The blade carrier of a rotary cutter is wedged onto a tapered spline by one nut, which the user must be able to undo in the field.

What it meets, measured from the hub's lower face:
- a 1-14 UNS shaft thread (25.4 mm), which starts 7 mm from the face;
- a hub with a 50.8 mm splined bore, whose teeth reach inward;
- a 6.3 mm split pin through the shaft, centred 31 mm from the face, give or take 0.5 mm.

What it must do:
- take 610 N·m from a common socket;
- keep the hub tight under blade strikes, and be locked by the pin with little turning past the set torque;
- live among soil, stones and wet grass.

The quantity is 4,000 a year.

At 610 N·m the nut pulls with about 610 / (0.2 × 0.0254) = 120 kN. A plain hexagon, 41 mm across its flats, would fall inside the 50.8 mm bore and bear only on the hub's teeth. I therefore add a 59 mm flange, 6 mm thick, which reaches the solid hub.

The hexagon is 41 mm across its flats to suit a common socket: 40 mm is not a standard width, and a 41 mm socket would sit 1 mm loose on it and could round the corners at 610 N·m. The corners, at 47.3 mm, stay well within the flange.

The nut is 34 mm high. Slots 7 mm wide and 7 mm deep run from 27 to 34 mm, where the pin sits. Six of them lock the nut at every 60°, or 0.3 mm of travel. Between the start of the shaft's thread and the slots, 20 mm of full thread carries the pull; shear is roughly 120,000 / 800 mm² = 150 MPa.

It is hot forged from 42CrMo4, then turned, threaded and slotted with one cutter width, and quenched and tempered to 34 HRC. That resists wear from repeated removal without making it brittle. A countersink in the flange's face starts the thread easily.

The part in CadQuery (millimetres):

```python
"""Blade nut; z = 0 is the face that bears on the hub, and z runs down the shaft, away from the hub."""

import math

import cadquery as cq

LEAD_IN = 1
BLADE_THREAD_D = 25.4
NUT_AF = 41  # a standard width, for a common socket
NUT_H = 34
NUT_FLANGE_D = 59
NUT_FLANGE_T = 6
SLOT_W, SLOT_DEPTH = 7, 7


def hexagon(across_flats, height):
    """A hexagon with flats facing +x and -x, its corners chamfered at the top."""
    r = across_flats / 2
    half_side = r * math.tan(math.radians(30))
    envelope = (
        cq.Workplane("XZ")
        .polyline([(0, 0), (1.2 * r, 0), (1.2 * r, height - r / 8), (0.98 * r, height), (0, height)])
        .close()
        .revolve(360, (0, 0, 0), (0, 1, 0))
    )
    return (
        cq.Workplane("XY")
        .polyline([
            (r, -half_side),
            (r, half_side),
            (0, 2 * half_side),
            (-r, half_side),
            (-r, -half_side),
            (0, -2 * half_side),
        ])
        .close()
        .extrude(height)
        .intersect(envelope)
    )


flange = (
    cq.Workplane("XY")
    .circle(NUT_FLANGE_D / 2)
    .extrude(NUT_FLANGE_T)
    .edges("%CIRCLE")
    .chamfer(0.5)
)

slots = (
    cq.Workplane("XY", origin=(0, 0, NUT_H))
    .polarArray(0, 0, 360, 3)
    .box(NUT_FLANGE_D, SLOT_W, 2 * SLOT_DEPTH)
)

nut = (
    hexagon(NUT_AF, NUT_H)
    .union(flange)
    .faces("<Z")
    .workplane(origin=(0, 0, 0))
    .cskHole(BLADE_THREAD_D, BLADE_THREAD_D + 2 * LEAD_IN, 90)
    .cut(slots)
)

result = nut
```
